A motor mount on a drone's arm is split along the tube, and this is its upper half. x runs outward from the motor's axis, z up from the tube's.

- The tube is 25 mm across and ends at x = -43. It has a 4.2 mm hole on top at x = -63.
- The lower half meets this part at z = 0, from x = -90. It has brass M2.5 threads at x = -80 and -47, y = ±16.5.
- Each screw is 10 mm long and is done up to 0.3 N m, about 600 N. A metal sleeve takes that force down to the brass: 4 mm across, 5 mm long under a head of 6 × 0.8 mm.
- The motor's plate begins at x = -36.5.
- Thrust of 36 N presses this part's rear end on the tube with about 33 N.
- Blades sweep 36 mm above the tube's axis.
- Outdoor use. 2,400 a year, a quarter in a signal colour.

The 33 N is small; the screws' 600 N is what could crush or creep the plastic. So the four ears are exactly 5 mm high, with 4.1 mm holes for the sleeves. The screws then clamp metal on metal, and the sleeves' heads only keep the cap down. Pockets at least 6.4 mm wide leave room for the heads.

PA6-GF30 is moulded in a plain two-part tool, with no slides: the cavity forms the outside, the core the tube's seat and the holes. The seat is 25.2 mm, bonded to the tube, with a 4 mm peg that enters the tube's hole and fixes the cap's angle. Outside, the eight-sided half neck rises to 15.5 mm, which leaves 2.9 mm over the tube. The front end closes in a wall ahead of the tube and stops at x = -37, half a millimetre short of the motor's plate.

The model, in FreeCAD:

```python
"""Mount cap. Upper half of the neck; it closes solid on the lower half, and both are bonded to the tube."""

import math
import FreeCAD as App
import Part
from FreeCAD import Vector

DRAFT = 1.0
TUBE_END = -43  # from the motor's axis
PEG_X = -63
PEG_D = 4
PEG_L = 1.6
SOCKET_BORE = 25.2
NECK_X, NECK_HALF, NECK_BLEND = -90, 15.5, 4
NECK_SCREWS = [(x, y) for x in (-80, -47) for y in (-16.5, 16.5)]
BOSS_D = 8
CAP_EAR_H = 5
HEAD_ROOM = 6.4
LIMITER_HOLE = 4.1
CAP_FRONT = -37


def face(points):
    return Part.Face(Part.makePolygon(points + points[:1]))


def neck(end, front):
    """The upper half of the eight-sided neck; front is its end's outline as seen from the side."""
    flat = NECK_HALF * math.tan(math.radians(22.5))
    lean = math.tan(math.radians(DRAFT))
    section = [(NECK_HALF, 0), (NECK_HALF - flat * lean, flat), (flat, NECK_HALF), (-flat, NECK_HALF),
               (flat * lean - NECK_HALF, flat), (-NECK_HALF, 0)]
    half = face([Vector(NECK_X, y, z) for y, z in section]).extrude(Vector(end - NECK_X, 0, 0))
    corners = [e for e in half.Edges if e.BoundBox.XLength > 1 and e.CenterOfMass.z > 1]
    half = half.makeFillet(NECK_BLEND, corners)

    side = [(NECK_X, 0), (end, 0), *front, (NECK_X + NECK_HALF * lean, NECK_HALF)]
    width = NECK_HALF + 1
    profile = face([Vector(x, -width, z) for x, z in side])
    return half.common(profile.extrude(Vector(0, 2 * width, 0)))


def cap_body():
    body = neck(CAP_FRONT, [(CAP_FRONT - 0.2, 9), (TUBE_END + 1, NECK_HALF)])
    heads = [Part.makeCone(HEAD_ROOM / 2, HEAD_ROOM / 2 + 0.4, NECK_HALF, Vector(x, y, CAP_EAR_H))
             for x, y in NECK_SCREWS]
    bosses = [Part.makeCone(BOSS_D / 2 + 0.15, BOSS_D / 2, CAP_EAR_H, Vector(x, y, 0))
              for x, y in NECK_SCREWS]
    return body.cut(heads).multiFuse(bosses).removeSplitter()


cap = cap_body()

socket = face([Vector(NECK_X - 1, 0, 0), Vector(CAP_FRONT - 2.6, 0, 0), Vector(CAP_FRONT - 3, 8, 0),
               Vector(TUBE_END + 0.5, SOCKET_BORE / 2, 0), Vector(NECK_X - 1, SOCKET_BORE / 2, 0)])
cap = cap.cut(socket.revolve(Vector(0, 0, 0), Vector(1, 0, 0), 360))

peg = Part.makeCone(PEG_D / 2 - 0.1, PEG_D / 2, PEG_L, Vector(PEG_X, 0, SOCKET_BORE / 2 + 0.1 - PEG_L))
cap = cap.fuse(peg).removeSplitter()

holes = [Part.makeCylinder(LIMITER_HOLE / 2, CAP_EAR_H, Vector(x, y, 0)) for x, y in NECK_SCREWS]
cap = cap.cut(holes)

result = cap.removeSplitter()
Part.show(result)
```
